- Links the positive terminals on a truck's 24 V power panel.
- Four M8 studs in one line, all seats level, at 0, 115, 280 and 400 mm. The studs stand 16 mm above their seats, and the nuts are 6.8 mm high.
- Current: 300 A enters at 400. Of that, 120 A leaves at 280, 150 A at 115 and 30 A at 0.
- Neighbours at other potentials: a parallel row of negative studs 40 mm away, with a conductor 25 mm wide on it, and a fuse link whose edge is at 427 mm on the same line.
- Closed, dry compartment with warm electronics. The joints must stay good for years without cleaning.
- 300 a year.

300 A over the last 120 mm sets the section. Copper of 25 × 5 mm has 125 mm², or 2.4 A/mm². Beside a 9 mm stud hole 80 mm² are left, 3.8 A/mm² over a very short length, so the bar stays cool: the 120 mm stretch loses about 1.5 W.

A width of 25 mm leaves 15 mm of air to the negative conductor. The bar ends 13 mm past its outer studs, which keeps 14 mm to the fuse link. At 5 mm thick, bar and nut take 11.8 of the stud's 16 mm.

It is a flat strip, 426 mm long, cut by laser with its four holes in one setting. The corners are rounded to 4 mm. Tin plating keeps the contact faces from oxidising.

The model, in OpenSCAD:

```openscad
// Plus bar. The stud at 0 in the brief is at x = -75 here, and the bar lies on its seats at z = 0.

$fn = 96;

BUSBAR = 5;
INVERTER_X = [40, 205];
FUSE_BOX_X = -75;
CONTACTOR_X = 345;
CLEAR_M8 = 9;

width = 25;
radius = 4;
eps = 0.01;

xs = [FUSE_BOX_X, INVERTER_X[0], INVERTER_X[1], CONTACTOR_X - 20];
thick = BUSBAR;

module oblong(u, v, radius) {
    translate([u[0] + radius, v[0] + radius])
        offset(r = radius)
            square([u[1] - u[0] - 2 * radius, v[1] - v[0] - 2 * radius]);
}

module holes(spots, d, span) {
    for (spot = spots)
        translate([spot[0], spot[1], span[0] - eps])
            cylinder(d = d, h = span[1] - span[0] + 2 * eps);
}

difference() {
    linear_extrude(thick)
        oblong([xs[0] - 13, xs[3] + 13], [-width / 2, width / 2], radius);
    holes([for (x = xs) [x, 0]], CLEAR_M8, [0, thick]);
}
```
